A post is needed to tie the floor of a quadcopter's body to its nose frame, two per craft and 2,000 a year. Taking the floor's top face as zero, the underside of the nose frame is at 21 mm; the frame's tail is only 4 mm wide there, centred on the post. An M2 screw enters 3.5 mm from below, and another enters 4 mm from above. A plastic cover clips onto the post from the side and is pulled off by hand, so its flank should be round and smooth. In a hard landing the battery may press on one post with 30 N.

Both ends need an M2 thread and the tail above is 4 mm wide, which leaves little choice of diameter. At 3.5 mm the post stays under the tail and keeps a wall of 0.75 mm round the thread. The ring of metal there is 6.5 mm², so 30 N gives about 5 MPa; 6061-T6 is ample and turns well.

The post is 21 mm long, cut from round bar. Each end is drilled 6 mm deep and threaded for 5 mm, so the longer screw, at 4 mm, clamps before it runs out of thread. A 0.2 mm chamfer takes the burr off the end faces, which must sit flat. The flank stays plain and round for the cover's clip, with no flats for a spanner: the post is held by hand while its first screw goes in.

The part in OpenSCAD (millimetres):

```openscad
// Front standoff.

$fn = 96;

BASE_Z = 4;
PLATE_T = 1.5;
BAY_H = 23;
DECK_Z = BASE_Z + PLATE_T;
ROOF_Z = DECK_Z + BAY_H;
M2 = 2;
M2_CORE = 1.6;
POST_D = 3.5;
POST_THREAD = 5;
POST_DRILLED = 6;
NOSE_TAIL = 2;
length = ROOF_Z - NOSE_TAIL - DECK_Z;
CHAMFER = 0.2;
eps = 0.01;

module post_body() {
    rotate_extrude()
        polygon([
            [0, 0],
            [POST_D / 2 - CHAMFER, 0],
            [POST_D / 2, CHAMFER],
            [POST_D / 2, length - CHAMFER],
            [POST_D / 2 - CHAMFER, length],
            [0, length]
        ]);
}

// Threaded hole with its core drilled deeper, going up from z = 0
module threaded_hole() {
    translate([0, 0, -eps]) {
        cylinder(d = M2_CORE, h = POST_DRILLED + eps);
        cylinder(d = M2, h = POST_THREAD + eps);
    }
}

difference() {
    post_body();
    translate([0, 0, length]) mirror([0, 0, 1]) threaded_hole();
    threaded_hole();
}
```
